On a robot's vertical tool shaft, 25 mm across, something has to form a shoulder above a tie plate, so that the shaft cannot slide down through the plate's bearing if its upper fixing comes loose. The shaft with its load then weighs about 220 N. Take the plate's top face as zero. The bearing's inner ring lies flush with it and is 29 mm across; the outer ring starts just beyond and does not turn with the shaft. With the lift raised, a housing that stays at its height ends 34 mm above the plate and has a recess 32 mm across and 12 deep; in an overrun the plate rises another 11 mm toward it. The shoulder must come off for service without marking more than a spot of the shaft. It is in plain view near the product being handled. 200 a year.

A plain ring with a set screw is enough for 220 N, and it comes off with one key. I expect an M4 screw on the shaft to hold more than 1 kN, which is to be tested.

The recess decides the outside. In an overrun the ring enters it, so it must stay under 32 mm; 30 leaves 1 mm all round. The lower edge is bevelled to 28.5 mm, so that the ring bears on the 29 mm inner ring and keeps off the outer one, which stands still.

At 33 mm high it nearly fills the 34 mm gap when raised, and in an overrun it goes 10 mm into the 12 mm recess. The screw sits 26 mm up, well clear of the plate for a key. In a wall of 2.5 mm it has about three and a half turns, and a screw 2.5 mm long ends flush.

The ring is bare and near the product, so it is stainless 303, which also turns well. Bore and outside are cut in one chucking.

The model, in OpenSCAD:

```openscad
// Quill collar.

$fn = 96;

QUILL_D = 25;
COLLAR_D = 30;
COLLAR_H = 33;
COLLAR_SCREW_H = 26;
COLLAR_SCREW_D = 4;

eps = 0.01;

// A solid of revolution about Z from (diameter, z) corners.
module turned(profile) {
    rotate_extrude()
        polygon([for (p = profile) [p[0] / 2, p[1]]]);
}

collar_profile = [
    [QUILL_D + 0.6, 0],
    [COLLAR_D - 1.5, 0],
    [COLLAR_D, 0.75],
    [COLLAR_D, COLLAR_H - 0.5],
    [COLLAR_D - 1, COLLAR_H],
    [QUILL_D + 0.6, COLLAR_H],
    [QUILL_D, COLLAR_H - 0.3],
    [QUILL_D, 0.3]
];

difference() {
    turned(collar_profile);

    // Screw hole through one wall
    translate([COLLAR_D / 4, 0, COLLAR_SCREW_H])
        rotate([0, 90, 0])
            cylinder(d = COLLAR_SCREW_D, h = COLLAR_D / 4 + eps);
}
```
